This is the gearbox body of a lifting axis, 150 a year. Origin: the pinion's middle; x toward the rack, y along the shaft, z up.
- Two 6207 bearings (72 x 17 mm outside), outer faces at y = ±52. End covers at y = ±55: M8 at x ±26, z ±38.
- The upright rack is 50 mm wide, tooth tips at x = 27.5. Guide carriages 70 mm wide begin at x = 62.
- Column plate at x = -54, ledge at z = -60: M10 at y ±43, z -50 and 54; 8 mm dowels at y ±43, z -22.
- Guide plate at x = 81: M8 at y ±46, z -28 and 38, and at (46, 64); dowels at y ±46, z = 5.
- Lock on top, z = 76: M8 at x -37 and 3, y ±34.
- Two M6 buffers below: x = 41, y ±38.

Rack force: 3,150 N, peak 9,000 N. A side load adds 1.66 kNm. The teeth need grease from outside.

Every face of this body carries a neighbour, so it is a solid 6061-T6 block, 135 x 110 x 136 mm, milled on six sides. A casting would need the same faces machined, which 150 a year does not repay.

The bearing bore runs straight through at 72 mm and is cut in one pass, so both seats line up. Between the bore and the column face 18 mm remain. At peak each bearing pushes with 9,000 / (2 cos 20°) = 4.8 kN, or 3.9 MPa on its seat.

The rack side is open, with two stepped channels. The inner one is 54 mm wide and ends 2.5 mm in front of the tooth tips. The outer one is 74 mm wide and clears the carriages by 1 mm in depth and 2 mm a side.

Aluminium needs long threads, so the M10 are 21 mm deep and the M8 in the side faces 20 mm. Reamed holes take the dowels. A drilled way from one end face brings grease to the teeth.

The model, in CadQuery:

```python
"""Z housing."""

import cadquery as cq

dowel_d = 8
groove_depth = 2
lead_in = 0.5
z_module = 2.5
z_teeth = 24
z_radius = z_module * z_teeth / 2
z_left, z_right, z_half, z_low, z_high = -54, 81, 55, -60, 76
z_bearing = (35, 72, 17)
z_bolts = [(x, z) for x in (-26, 26) for z in (-38, 38)]
z_rack_width = 50
z_rack_depth = 30
z_rack_tip = z_radius - z_module
z_rack_back = z_rack_tip + z_rack_depth
z_carriage_width = 70
z_carriage_gap = 6.5
z_seat = z_rack_back - groove_depth
z_stop_x = 41
top_buffer_y = 38
PITCH = {6: 1, 8: 1.25, 10: 1.5}
TAP_DRILL = {6: 5, 8: 6.8, 10: 8.5}


def tapped(body, face, spots, m, depth):
    return body.copyWorkplane(face).pushPoints(spots).cboreHole(TAP_DRILL[m], m, depth, depth + 3 * PITCH[m])


def dowelled(body, face, spots, depth):
    return body.copyWorkplane(face).pushPoints(spots).hole(dowel_d, depth)  # 8 H7


def grease_way(body, face, spot, depth):
    """A passage with an M6 mouth."""
    return body.copyWorkplane(face).pushPoints([spot]).cboreHole(TAP_DRILL[6], 6, 8, depth)


def both(size, middle=0.0):
    return (middle - size / 2, middle + size / 2)


def grid(us, vs):
    return [(u, v) for u in us for v in vs]


# The faces that are drilled, each looking outwards; the plane's name gives the order of the coordinates
left = cq.Workplane("ZY", origin=(z_left, 0, 0))
right = cq.Workplane("YZ", origin=(z_right, 0, 0))
front = cq.Workplane("XZ", origin=(0, -z_half, 0))
back = cq.Workplane("ZX", origin=(0, z_half, 0))
bottom = cq.Workplane("YX", origin=(0, 0, z_low))
top = cq.Workplane("XY", origin=(0, 0, z_high))

head_spots, head_dowels = grid((-50, 54), both(86)), grid([-22], both(86))
z_pocket, z_channel = (z_seat + z_carriage_gap - 1, z_carriage_width + 4), (z_rack_tip - 2.5, z_rack_width + 4)
back_spots, back_dowels, lock_spots = [*grid(both(92), (-28, 38)), (46, 64)], grid(both(92), [5]), grid((-37, 3), both(68))

part = cq.Workplane("XY", origin=(z_left, 0, z_low)).box(
    z_right - z_left, 2 * z_half, z_high - z_low, centered=(False, True, False)
)
for floor, width in (z_pocket, z_channel):
    part = part.cut(
        cq.Workplane("XY", origin=(floor, 0, z_low)).box(
            z_right - floor, width, z_high - z_low, centered=(False, True, False)
        )
    )

# A seat with a lead-in at its open ends
part = part.cut(cq.Workplane("XZ").circle(z_bearing[1] / 2).extrude(z_half, both=True))
part = part.faces("<Y or >Y").edges("%CIRCLE").chamfer(lead_in)

part = tapped(part, left, head_spots, 10, 21)
part = tapped(part, right, back_spots, 8, 20)
part = tapped(part, top, lock_spots, 8, 15)
part = tapped(part, front, z_bolts, 8, 20)
part = tapped(part, back, [(z, x) for x, z in z_bolts], 8, 20)
part = dowelled(part, left, head_dowels, 15)
part = dowelled(part, right, back_dowels, 13)
part = tapped(part, bottom, grid(both(2 * top_buffer_y), [z_stop_x]), 6, 12)
part = grease_way(part, back, (62, z_channel[0] - 1), z_half)  # it opens as a groove in front of the rack's teeth

result = part
```
